- Joins a motorcycle's brake disc and belt pulley to the splined wheel axle.
- Datum: the side face of the hub bearing's inner ring, 59 mm across; plus is away from the wheel.
- Axle: ground seat of 50.01 mm from 0 to 20; 30-tooth spline, module 1.5, 20 degrees, from 40 to 85. A 58 mm nut clamps the carrier from 88 outward.
- Disc: 60.4 mm bore, between 26.25 and 31.75, held by five M10 screws from the bearing's side on an 82.55 mm circle.
- Pulley: 60 mm bore, seated at 78; five M10 bolts and, midway between them, five 12 mm pins entering 12 mm, on an 82.55 mm circle.
- 1,000 N m from the belt, nearly as much from the brake, and 6.2 kN of belt pull at 93.
- Rain and salt. 60 a year.

Splines carry torque well but centre poorly, so I give the two jobs to different surfaces. A bore of 50.03 mm centres the carrier on the axle's ground seat. The spline behind it has 0.04 mm of play a flank before plating. Over 45 mm of length and 2.5 mm of tooth height, 1,000 N m presses the flanks with only about 13 MPa, so plain C45 will do.

The piece is turned from both ends, broached through a 43 mm pilot bore that is open at both ends, and zinc plated. Some carriers may need fitting to their axle.

A flange 108 mm across fills the space between disc and pulley, 46.25 mm. The threaded holes from its two faces are 23 and 29 mm deep with their drill points and would meet if they were in line. So the disc's five are turned by 36 degrees, behind the shallower pin holes. Noses of 59.95 mm on either side carry disc and pulley. The pulley has 0.05 mm of play on its nose and is centred by it. The disc has 0.45 mm and may sit 0.23 mm off centre, which does no harm, as the pads grip its flat faces.

CAD program (CadQuery, mm):

```python
"""Drive carrier.

Z runs along the axle toward the wheel, from the wheel's centre. The brief's datum, the bearing's face,
lies at Z = -120, and the brief's plus is -Z.
"""

from math import acos, cos, radians, sin, tan
import cadquery as cq

PITCH = {4: 0.7, 5: 0.8, 6: 1, 8: 1.25, 10: 1.5, 12: 1.75}
SLIP = 0.05
TAPPED = {"rim": 14, "cap": 15, "disc": 17, "pulley": 23, "flange": 10, "holder": 20, "caliper": 33, "pin": 16, "joint": 29, "lug": 25, "clip": 10}  # thread depths
BOLTS = 5
BOLT_R = 82.55 / 2
DOWEL_SEAT = 11.98
DOWEL_DEPTH = 13
SEAT_D = 50.01
FLANGE_D = 108
PILOT_BORE = SEAT_D + 0.02
SMALL_Z = -120
MODULE = 1.5
SPLINES = 30
SPLINE_TO = -160
SPLINE_PLAY = 0.04
RUN_OUT_R = 4
CARRIER_NOSE_D = 60
CARRIER_END = -208
DISC_T = 5.5
DISC_Z = -149
PULLEY_Z = -198
CARRIER_BORE, DISC_BACK = MODULE * (SPLINES - 2) + 1, DISC_Z - DISC_T / 2


def polar(r, angle):
    return r * cos(radians(angle)), r * sin(radians(angle))


def level(z):
    return cq.Workplane("XY", origin=(0, 0, z))


def under(z):
    """A plane that looks toward -Z; X stays, Y is mirrored."""
    return cq.Workplane(cq.Plane((0, 0, z), (1, 0, 0), (0, 0, -1)))


def rod(d, z0, z1):
    return level(z0).circle(d / 2).extrude(z1 - z0)


def drilled(d, depth):
    """The room of a blind hole under z = 0, with the drill's point."""
    point = depth + d / 2 / tan(radians(70))
    profile = [(0, 0), (d / 2, 0), (d / 2, -depth), (0, -point)]
    return cq.Workplane("XZ").polyline(profile).close().revolve(360, (0, 0), (0, 1))


def tapped(m, depth, pitch=None):
    """The room of a blind thread, drilled three pitches deeper."""
    pitch = pitch or PITCH[m]
    return rod(m, -depth, 0).union(drilled(round(m - pitch, 1), depth + 3 * pitch))


def bolt_circle(plane, room, start=0):
    """The room at each place of the bolt circle on the plane."""
    return plane.polarArray(BOLT_R, start, 360, BOLTS).eachpoint(lambda loc: room.val().moved(loc), True)


def spline(play):
    """The involute spline's outline, 20 degrees; play moves it outward."""
    pitch, base = MODULE * SPLINES / 2, MODULE * SPLINES / 2 * cos(radians(20))
    root, tip = pitch - 1.25 * MODULE + play, pitch + MODULE + play
    roll = lambda r: tan(acos(min(base / r, 1))) - acos(min(base / r, 1))
    half = lambda r: 90 / SPLINES + (roll(pitch) - roll(r) + play / pitch) / radians(1)
    flank = [(r, half(r)) for r in (root, pitch - MODULE / 2, pitch + MODULE / 4, tip)]
    tooth = [(r, -a) for r, a in flank] + flank[::-1]
    return [polar(r, a + 360 * k / SPLINES) for k in range(SPLINES) for r, a in tooth]


def carrier_blank():
    nose = rod(CARRIER_NOSE_D - SLIP, CARRIER_END, SMALL_Z).faces("<Z or >Z").edges().chamfer(1.2)
    flange = rod(FLANGE_D, PULLEY_Z, DISC_BACK).faces("<Z or >Z").edges().chamfer(1.2)
    return (
        nose.union(flange)
        .cut(rod(CARRIER_BORE, CARRIER_END, SMALL_Z))
        .cut(rod(PILOT_BORE, SPLINE_TO + RUN_OUT_R, SMALL_Z))
        .faces(">Z")
        .edges(cq.selectors.RadiusNthSelector(0))
        .chamfer(0.5)
    )


carrier = (
    carrier_blank()
    .cut(level(CARRIER_END).polyline(spline(SPLINE_PLAY)).close().extrude(SMALL_Z - CARRIER_END))
    .cut(bolt_circle(level(DISC_BACK), tapped(10, TAPPED["disc"]), 180))
    .cut(bolt_circle(under(PULLEY_Z), tapped(10, TAPPED["pulley"])))
    .cut(bolt_circle(under(PULLEY_Z), drilled(DOWEL_SEAT, DOWEL_DEPTH), 180 / BOLTS))
)

result = carrier
```
